Dampers calm a swinging pallet hanger, and each needs a fixed point out to the side of the beam above it. The beam is 100 mm wide and 120 mm high; from the centre of its section, the damper's 10 mm bolt lies 365 mm out and 285 mm down, and the damper pushes or pulls upright with up to 2 kN. It hangs beside the arm, its middle 13 mm off the arm's face, and its 44 mm tube starts 32 mm below the bolt. A lug 40 mm wide, welded to that face up to 28 mm above the bolt, holds the bolt's other end. The hanger's own top member, 120 mm wide, swings by 5° each way in the same plane, from 150 mm down, so stay at least 80 mm off the centreline there. 240 are made a year.

The bolt is far out and far down, with a swinging member in between, so the arm has to leave the beam's side and then drop steeply outward.

A plate on edge suits that: 12 mm S235, laser-cut in one cranked outline and welded to the beam's web. The root is 112 mm high. There the load makes 2 kN x 315 mm = 630 Nm, and 12 x 112²/6 mm³ gives 25 MPa. The sloping part stays about 105 mm wide, and its inner edge is 164 mm from the centreline at the swinging member's top. The damper acts 19 mm beside the plate's middle, and these 38 Nm bend the sloping part sideways: over 105 x 12²/6 mm³, by 15 MPa at most. With under 29 MPa from bending in the plate's own plane and 2 MPa from the direct pull, it stays below 50 MPa, and S235 yields at 235 MPa.

Inner corners have radii of 30 and 40 mm where the outline turns. The tip leaves 20 mm of steel below the bolt's centre and 25 mm beside it. That ends 12 mm above the damper's tube, which would otherwise meet the plate. The 10.5 mm hole is drilled after cutting. The outline's edges are broken by 0.3 mm, for hands and paint.

The model, in CadQuery:

```python
"""Yoke arm."""

import cadquery as cq

LOAD_BAR_W, LOAD_BAR_H = 100, 120  # EN 10219 hollow section
LOAD_BAR_Z = 3350
YOKE_T, YOKE_TIP = 12, 390
LUG_W = 40
DAMPER_Y = 365
DAMPER_HIGH = 3065
EDGE_BREAK = 0.3  # on cut edges that hands meet, where a piece is too large to tumble

DAMPER_BOLT_HOLE = 10.5


def make_yoke_arm():
    side, eye = LOAD_BAR_W / 2, DAMPER_HIGH - LOAD_BAR_Z
    # corners (x, y, radius)
    points = [
        (side, -LOAD_BAR_H / 2 + 4, 0),
        (112, -LOAD_BAR_H / 2 + 4, 30),
        (250, eye - LUG_W / 2, 25),
        (YOKE_TIP, eye - LUG_W / 2, 15),
        (YOKE_TIP, eye + 50, 15),
        (320, eye + 70, 40),
        (170, LOAD_BAR_H / 2 - 4, 40),
        (side, LOAD_BAR_H / 2 - 4, 0),
    ]
    arm = (
        cq.Workplane("XY")
        .workplane(offset=-YOKE_T / 2)
        .polyline([(x, y) for x, y, r in points])
        .close()
        .extrude(YOKE_T)
    )
    for x, y, r in points:
        if r:
            arm = arm.edges("|Z").edges(cq.selectors.NearestToPointSelector((x, y, 0))).fillet(r)
    return (
        arm.faces("<Z or >Z")
        .edges()
        .chamfer(EDGE_BREAK)
        .faces(">Z")
        .workplane(origin=(DAMPER_Y, eye, 0))
        .hole(DAMPER_BOLT_HOLE)
    )


result = make_yoke_arm()
```
